At each end of a ball guide a rubber wiper keeps dust out, and this piece backs the rubber and holds it square. Take the midpoint between the two ball rows as the datum. The piece lies against a plastic end cover that reaches 3.4 mm down and 3.1 mm up, and two M2 screws at 5.5 mm to either side pass through it, the cover and into the guide. A steel channel slides past over 50 mm of stroke: its walls are 15 mm to each side, its roof 3.4 mm up, and a fixed floor lies 4.1 mm down. The rubber is moulded onto the piece and must reach the walls. Grease and a little dust are present. The yearly need is 6,000.

The plate has to stay flat under two small screw heads and not rust beside greased steel, so it is 0.5 mm stainless 304. At 6,000 a year a simple tool pierces and blanks it in one stroke, and tumbling takes off the burr.

It is 26 mm wide, which leaves 2 mm to each channel wall for the rubber to bridge, so metal never touches the moving raceways. Its height of 6.5 mm matches the cover and clears the roof by 0.3 mm and the floor by 0.7 mm. The corners have a 0.5 mm radius. Two 2.2 mm holes, 11 mm apart, place it on the M2 screws with 0.1 mm of play all round.

The model, in CadQuery:

```python
"""Scraper plate."""

import cadquery as cq

CHANNEL_R = 0.5
CAP_V = (-3.4, 3.1)
CAP_SCREW_Y = 5.5
CAP_HOLE_D = 2.2
SCRAPER_W = 26
SCRAPER_T = 0.5

result = (
    cq.Workplane("XY")
    .center(0, sum(CAP_V) / 2)
    .rect(SCRAPER_W, CAP_V[1] - CAP_V[0])
    .extrude(SCRAPER_T)
    .edges("|Z")
    .fillet(CHANNEL_R)
    .faces(">Z")
    .workplane(origin=(0, 0, SCRAPER_T))
    .pushPoints([(-CAP_SCREW_Y, 0), (CAP_SCREW_Y, 0)])
    .hole(CAP_HOLE_D)
)
```
